A small motor lies in an open pocket of a toy's gear case, and something has to keep it there. The motor weighs 17 g, and the toy gets dropped from 0.85 m.

Seen from the motor's rear, with its axis as datum: the can is 20.1 mm across with two flats 15.1 mm apart, above and below. The pocket's rim is level with the can's end. A bearing boss stands out in the middle. It is 6.1 mm wide on one make of motor and 10 mm on another, and both must fit. On the first make two terminals stand out at 6.6 mm left and right, 2 mm high. On the second they leave at the upper flat, through a notch in the pocket's wall. Either way they get soldered after the motor is secured. The case offers two bosses for 2.2 mm tapping screws, at (−11.9, 4.8) and (9.4, −8.6).

We build 100,000 a year, one in each.

A flat plate is enough, since the pocket already centres the motor and stops it turning. The cap only has to close the end.

Its outline follows the can, 1.4 mm larger all round, so it covers both the can's edge and the pocket's rim. Two round ears of 2.6 mm radius carry 2.6 mm clearance holes for the screws. These lie on nearly opposite sides of the axis, so the motor cannot tip the plate up at one side.

A 10.4 mm hole clears the larger of the two bearing bosses. A slot 15.6 x 3.6 mm across it lets both terminals of the first make through, with room to solder; the second make doesn't need it. About 3.7 mm of plate remains beyond the slot's ends and beyond the hole at the flats.

It is 1.4 mm thick throughout and moulded in ABS, which also insulates around the terminals.

The part in build123d (millimetres):

```python
"""Motor cap."""

from build123d import *

INNER_WALL = 1.4  # the plate's thickness
PLAY = 0.2
CLEAR_HOLE = 2.6
MOTOR_D = 20.1
MOTOR_FLATS = 15.1
MOTOR_TAG_X = 6.6
REAR_BOSS = 10
CAP_SCREWS = [(-11.9, 4.8), (9.4, -8.6)]  # from the motor's axis
SUBTRACT, INTERSECT = Mode.SUBTRACT, Mode.INTERSECT


def can_outline(grow):
    """The section of the 130 motor."""
    with BuildSketch() as outline:
        Circle(MOTOR_D / 2 + grow)
        Rectangle(2 * MOTOR_D, MOTOR_FLATS + 2 * grow, mode=INTERSECT)
    return outline.sketch


with BuildPart() as cap:
    with BuildSketch():
        add(can_outline(1.4))
        with Locations(*CAP_SCREWS):
            Circle(2.6)
            Circle(CLEAR_HOLE / 2, mode=SUBTRACT)
        Circle(REAR_BOSS / 2 + PLAY, mode=SUBTRACT)
        RectangleRounded(2 * MOTOR_TAG_X + 2.4, 3.6, 0.6, mode=SUBTRACT)
    extrude(amount=INNER_WALL)

result = cap.part
```
